- The tip of a laser welding and trimming head: it lets out the beam and the process gas, close above the sheet.
- It screws into a ceramic holder with an M8 thread, 12 mm deep, and a flat face 20 mm across.
- Beam: a cone that narrows from 16 mm to a point over 150 mm. The point can be set from 2 mm inside the tip to 8 mm beyond it.
- Gas: up to 20 bar.
- The tip is also the electrode of a capacitive gap sensor; the holder insulates it and contacts its thread end.
- Spatter and reflected light strike it. Operators change it often, with a common spanner.
- One is fitted to each of 60 machines a year; spares are extra.

Reflected laser light heats the tip, and the sensor needs a conductor. Copper answers both, and chrome plating helps it shed spatter. It is a small round part, so it is turned and drilled from both ends.

The bore is 4 mm, and the last 3 mm narrow to a 2 mm outlet that forms the gas jet. With the focus 8 mm beyond the tip, the beam is 31.5 x 16 / 150 = 3.4 mm wide at the inlet and 1.2 mm where the outlet begins, so it clears both.

Outside, 8 mm of M8 thread ends in a 6.4 mm relief, so the 14.6 mm shoulder seats flat on the holder. The relief leaves a 1.2 mm wall; 20 bar pushes with about 100 N, or 5 MPa there. Tightening loads it far more: 2 N m pulls with about 2 / (0.2 x 0.008) = 1250 N, or 64 MPa, and 76 MPa with the twist, where half-hard copper yields at about 200. A hard pull of 10 N m would tear it, so the tip is tightened to 2 N m and no more. A common spanner does not show that, so it is gripped 50 mm from the tip's axis, where 2 N m is a light pull of 40 N. A 13 mm hexagon takes a common spanner. Below it the body tapers to 4 mm at the tip, which keeps the sensing area small and gives a view of the seam.

CAD program (CadQuery, mm):

```python
"""Nozzle. z = 0 is its thread end; the tip, which points down in use, is at the top here."""

import math
import cadquery as cq

# steps along z: (diameter, length) or (diameter, length, diameter at its end)
NOZZLE_OUTSIDE = [(8, 8), (6.4, 2), (14.6, 4), (14.6, 9.5, 4)]
NOZZLE_INSIDE = [(4, 20.5), (2, 3)]
NOZZLE_FLATS = 13


def length_of(steps):
    return sum(s[1] for s in steps)


def contour(steps):
    """(radius, z) along stepped diameters."""
    points, z = [], 0
    for d, long, *cone in steps:
        points += [(d / 2, z), ((cone[0] if cone else d) / 2, z + long)]
        z += long
    return [p for k, p in enumerate(points) if not k or p != points[k - 1]]


hexagon = (
    cq.Workplane("XY")
    .polygon(6, 2 * NOZZLE_FLATS / math.sqrt(3))
    .extrude(length_of(NOZZLE_OUTSIDE))
)

nozzle = (
    cq.Workplane("XZ")
    .polyline(contour(NOZZLE_OUTSIDE) + contour(NOZZLE_INSIDE)[::-1])
    .close()
    .revolve(360, (0, 0), (0, 1))
    .intersect(hexagon)
)

result = nozzle
```
